When a new coil is threaded, the strip's loose end leaves the last feed roll and can dive before it reaches the exit table. Design the apron that bridges this gap.

Datum is the pass line, the underside of the strip, directly over the lower feed roll's axis. That roll is 96 mm in diameter and touches the pass line. The table's first roller, 44 mm in diameter, also touches it, 212 mm downstream. The apron fits between two side plates, 25 mm thick with inner faces 650 mm apart. Each has two 6.6 mm holes, 8 mm below the pass line and 67 and 87 mm downstream, for M6 x 35 screws from outside.

Mild steel strip, 75 to 600 mm wide and up to 3.2 mm thick, passes at up to 103 m/min. In normal running it should not rub. Up to 30 kg of strip may rest on the apron. We build 60 machines a year, with one apron in each.

A drooping strip end has to be caught early and lifted gently, so the apron starts close to the feed roll. It is a bar 142 mm wide, 12 mm thick and 650 mm long. Its nose clears the feed roll by 6 mm, and its far edge stops 7 mm before the table's roller.

The top lies 2 mm below the pass line, so running strip passes without rubbing. At the nose a milled lead-in drops another 4 mm over 12 mm, and picks up an end that hangs as much as 6 mm low.

I choose C45 flat bar, because strip ends scrape over it and it wears less than plain mild steel. With 30 kg at mid-span the moment is 294 x 0.65 / 4 = 48 N m. On a modulus of 3,400 mm³ that is 14 MPa.

Each end has two M6 threads at mid-thickness, 18 mm deep; the screws engage 10 mm. Two screws an end also keep the bar from tilting once they are tight. Until then the play in the 6.6 mm holes lets the far edge rise by up to 3.2 mm, which is 1.2 mm above the pass line. So lay a straightedge over the feed roll and the table's first roller, and set the top 2 mm below it before tightening.

The part in CadQuery (millimetres):

```python
"""Apron.

x runs with the strip, from 228 mm upstream of the lower feed roll's axis; y = 0 is midway between the side plates, z = 0 the pass line.
"""

import cadquery as cq

FEED_X = 228
FRAME_Y = 325
APRON_SCREWS = [(295, -8), (315, -8)]
APRON_LEAD = [(FEED_X + 42, -6), (FEED_X + 54, -2)]
SIDES = (-1, 1)

apron = (
    cq.Workplane("XZ", origin=(0, FRAME_Y, 0))
    .polyline([(FEED_X + 42, -14), (412, -14), (412, -2), *APRON_LEAD[::-1]])
    .close()
    .extrude(2 * FRAME_Y)
)

for s in SIDES:
    screws = (
        cq.Workplane("XZ", origin=(0, s * FRAME_Y, 0))
        .pushPoints(APRON_SCREWS)
        .circle(6 / 2)
        .extrude(s * 18)
    )
    apron = apron.cut(screws)

result = apron
```
